This upper shell holds two optical plugs 6.25 mm apart and takes 70 N of cable pull; 400,000 a year, indoors. Behind the noses, each plug has a 3.3 mm round neck from 13.75 to 16.1 and a 3.3 square key to 17.3; a lid closes the underside to 27.5, located by a 2 × 1.2 key at 15.55; a sleeve, inside 11.25 × 5.05 at 13.8, 11.05 × 4.85 at 25, 6.05 × 4.75 at 30, then 4.65 round to 32.5, has 9.15 wide openings above and below, with a 0.4 wide lip along each side of the lower one that reaches up to 2.2 below the axis, and clicks by 0.3 teeth at 15, or 3.5 further back. On top slides a release tab, its slot ending at 24.6, under a button at 22 with two legs (3.4 × 0.75, 3.0 overall) hooking 1.5 above the axis; its 1.2 spring, 4.1 up, bears at 23.75. Yarn is clamped from 33.2 to 36.8; the 2.0 cable starts behind, its fibres needing 25 mm bends.

Cable pull and plug position both ask for stiffness, so this is moulded in glass-filled PBT as a tray open below. Half-round seats of 3.35 mm hold the necks, and square pockets behind them catch the key corners, which carry the pull and stop the plugs turning.

Behind the seats a room 7.8 mm wide narrows toward the cable, long enough for the fibres to converge at 30 mm radius. The yarn is clamped on a 3.7 mm post with three grooves; there 70 N over π/4 × (3.4² − 2.2²) = 5.3 mm² is 13 MPa. Its bore is 2.1 mm at the narrowest, so the body can wait on the cable during assembly.

The outside tapers to suit the sleeve. The upper pad has two sets of notches 3.5 mm apart for its teeth. On the pad, one block stops the tab and backs its spring. Two slots, 1.1 mm wide, leave the button's legs room to flex inward.

The model, in FreeCAD:

```python
"""Body."""

from math import radians, sin, tan
import FreeCAD as App
import Part
from FreeCAD import Vector

PITCH = 6.25
NECK_D, NECK_X, KEY_X = 3.3, -16.1, -17.3
BARB, PLAY, FIT, DRAFT = 0.3, 0.15, 0.05, 0.6  # PLAY where moulded pieces pass, FIT where they locate; both sides together
BODY_X, WING_X, LID_X, ROOM_X, REAR_X = -13.8, -17.5, -27.5, -29, -30
WEDGE = [(BODY_X, 11.2, 5, 0.5), (-25, 11, 4.8, 0.5), (REAR_X, 6, 4.7, 0.5)]
PAD_FRONT, PAD_REAR, PAD_W, PAD_R = -15, -24.6, 9, 2
ROOM_W, ROOM_END_W, ROOM_H, PEG_L, PEG_W, PEG_H = 7.8, 3, 1.5, 2, 1.2, 1.2
HUB_D, POST_D, POST_X, POST_BORE, POST_GROOVES = 4.5, 3.7, -36.8, 2.1, 3  # the bore passes over the jacket
SLEEVE_X, SLEEVE_W, SLEEVE_H, BOOT_X = -14.4, 13, 6.7, -32.5
LIP_W, LIP_Z = 0.4, -2.2
DETENT, DETENT_ANGLE, SLIDE = 0.3, 25, 3.5  # lets go at about 18 N
OVAL_X = -22
OVAL_Z = 4.75
GUIDE_W, LEGS_W, LEG_L, LEG_T = 3.5, 3, 3.4, 0.75
STOP_X = OVAL_X - LEG_L / 2 - FIT
SEAT = NECK_D + FIT
PLUG_Y = (-PITCH / 2, PITCH / 2)


def prism(outline, z, height):
    """Extrudes an outline of (x, y) from z, up or down."""
    points = [Vector(x, y, z) for x, y in [*outline, outline[0]]]
    return Part.Face(Part.makePolygon(points)).extrude(Vector(0, 0, height))


def turned(points):
    """Revolves an outline of (x, diameter) about the X axis."""
    outline = [Vector(x, d / 2, 0) for x, d in [*points, points[0]]]
    return Part.Face(Part.makePolygon(outline)).revolve(Vector(0, 0, 0), Vector(1, 0, 0), 360)


def both_sides(half):
    """An outline that is symmetric about the axis, given by its half on the +y side."""
    return [*half, *[(x, -y) for x, y in half[::-1]]]


def rounded(before, corner, after, r):
    """The arc that rounds a corner between two other points."""
    u = (before - corner).normalize()
    v = (after - corner).normalize()
    half = u.getAngle(v) / 2
    middle = corner + (u + v).normalize() * (r / sin(half) - r)
    return Part.Arc(corner + u * (r / tan(half)), middle, corner + v * (r / tan(half)))


def stations(rows):
    """Rounded sections across the axis, to loft through. Their sides lean in from z = 0, for draft."""
    sections = []
    for x, w, h, r in rows:
        edge = (w - taper(h / 2, 1)) / 2
        curves = []
        for side in (1, -1):
            start, end = Vector(x, side * w / 2, 0), Vector(x, -side * w / 2, 0)
            a, b = Vector(x, side * edge, side * h / 2), Vector(x, -side * edge, side * h / 2)
            first, second = rounded(start, a, b, r), rounded(a, b, end, r)
            curves += [
                Part.LineSegment(start, first.StartPoint),
                first,
                Part.LineSegment(first.EndPoint, second.StartPoint),
                second,
                Part.LineSegment(second.EndPoint, end),
            ]
        sections.append(Part.Wire([curve.toShape() for curve in curves]))
    return sections


def taper(length, angle=DRAFT):
    """What a width or diameter gains by draft over a length."""
    return 2 * abs(length) * tan(radians(angle))


def pad(height):
    """A pad, from z = 0 to the height."""
    block = Part.makeBox(PAD_FRONT - PAD_REAR, PAD_W, height, Vector(PAD_REAR, -PAD_W / 2, 0))
    corners = [
        e for e in block.Edges if e.BoundBox.XMax < PAD_REAR + 0.01 and e.BoundBox.ZLength > height / 2
    ]
    return block.makeFillet(PAD_R, corners)


def detents(shift=0):
    """The upper pad's notches for the sleeve's two teeth. Both flanks slope, so that a hand clicks the sleeve to and fro."""
    tip, run = PAD_W / 2 - DETENT, 2 * DETENT / tan(radians(DETENT_ANGLE))
    tooth = [(SLEEVE_X + run, tip + 2 * DETENT), (PAD_FRONT - run, tip + 2 * DETENT), (PAD_FRONT, tip), (SLEEVE_X, tip)]
    return [prism([(x - shift, side * y) for x, y in tooth], 0, SLEEVE_H / 2) for side in (1, -1)]


def room():
    """The outline of the room in which the fibres part and bow, at 30 mm radius or more."""
    return both_sides([(ROOM_X, ROOM_END_W / 2), (PAD_REAR, ROOM_W / 2), (KEY_X, ROOM_W / 2)])


def wedge():
    """Body and lid as one, with the grooves for the sleeve's lips, the upper pad, and the seats of the plugs' necks and keys."""
    shell = Part.makeLoft(stations(WEDGE), True, True)
    groove_w = LIP_W + 2 * PLAY
    grooves = [
        Part.makeBox(
            BODY_X - REAR_X, groove_w, 1,
            Vector(REAR_X, side * (PAD_W + groove_w) / 2 - groove_w / 2, LIP_Z + FIT - 1),
        )
        for side in (1, -1)
    ]
    shell = shell.cut(grooves)
    # Upper pad, seats and key pockets
    shell = shell.fuse(pad(SLEEVE_H / 2).cut(detents() + detents(SLIDE)))
    seats = [
        Part.makeCylinder(SEAT / 2, BODY_X - NECK_X, Vector(NECK_X, y, 0), Vector(1, 0, 0)) for y in PLUG_Y
    ]
    pockets = [
        Part.makeBox(NECK_X - WING_X, SEAT, SEAT, Vector(WING_X, y - SEAT / 2, -SEAT / 2)) for y in PLUG_Y
    ]
    return shell.cut(seats).cut(pockets)


def lid_share(gap=0):
    """The lid's share of the wedge: the lower half of the seats, and a floor that passes through the sleeve's cut-out."""
    side = PAD_W / 2 + gap
    front = Part.makeBox(SLEEVE_H, SLEEVE_W, SLEEVE_H, Vector(WING_X - gap, -SLEEVE_W / 2, -SLEEVE_H))
    floor = prism(
        both_sides([(LID_X - gap, side - PAD_R), (PAD_REAR, side), (NECK_X, side)]), -ROOM_H, -SLEEVE_H
    )
    return front.fuse(floor)


def peg(gap=0):
    """The key between the seats, by which the lid takes its half of the plugs' pull."""
    middle, r = (BODY_X + KEY_X) / 2, (PEG_W + gap) / 2
    reach = (PEG_L + gap) / 2 - r
    rear, front = middle - reach, middle + reach
    curves = [
        Part.LineSegment(Vector(rear, -r, 0), Vector(front, -r, 0)),
        Part.Arc(Vector(front, -r, 0), Vector(front + r, 0, 0), Vector(front, r, 0)),
        Part.LineSegment(Vector(front, r, 0), Vector(rear, r, 0)),
        Part.Arc(Vector(rear, r, 0), Vector(rear - r, 0, 0), Vector(rear, -r, 0)),
    ]
    outline = Part.Wire([curve.toShape() for curve in curves])
    return Part.Face(outline).extrude(Vector(0, 0, PEG_H + 4 * gap))


slot = LEG_T + BARB + FIT
body = wedge().cut(lid_share(PLAY / 2)).cut(peg(FIT))

# Room, hub and ribbed crimp post
body = body.fuse(
    turned([(REAR_X, 0), (REAR_X, HUB_D), (BOOT_X, HUB_D), (BOOT_X, POST_D), (POST_X + 0.4, POST_D), (POST_X, POST_D - 0.4), (POST_X, 0)])
)
for x in (POST_X + 1 + k for k in range(POST_GROOVES)):
    body = body.cut(turned([(x + 0.25, POST_D), (x, POST_D - 0.3), (x - 0.25, POST_D)]))
body = body.cut(prism(room(), ROOM_H, -SLEEVE_H))
body = body.cut(
    turned([(ROOM_X, 0), (ROOM_X, POST_BORE), (POST_X, POST_BORE + taper(POST_X - ROOM_X)), (POST_X, 0)])
)

# The tab's stop, which also backs its spring, and two slots for the button's legs
body = body.fuse(
    Part.makeBox(
        STOP_X - PAD_REAR, GUIDE_W, OVAL_Z - SLEEVE_H / 2, Vector(PAD_REAR, -GUIDE_W / 2, SLEEVE_H / 2)
    )
)
for side in (1, -1):
    y = side * (LEGS_W + FIT - slot) / 2
    body = body.cut(
        Part.makeBox(LEG_L + 2 * FIT, slot, SLEEVE_H, Vector(STOP_X, y - slot / 2, -SLEEVE_H / 2))
    )

result = body.removeSplitter()
Part.show(result)
```
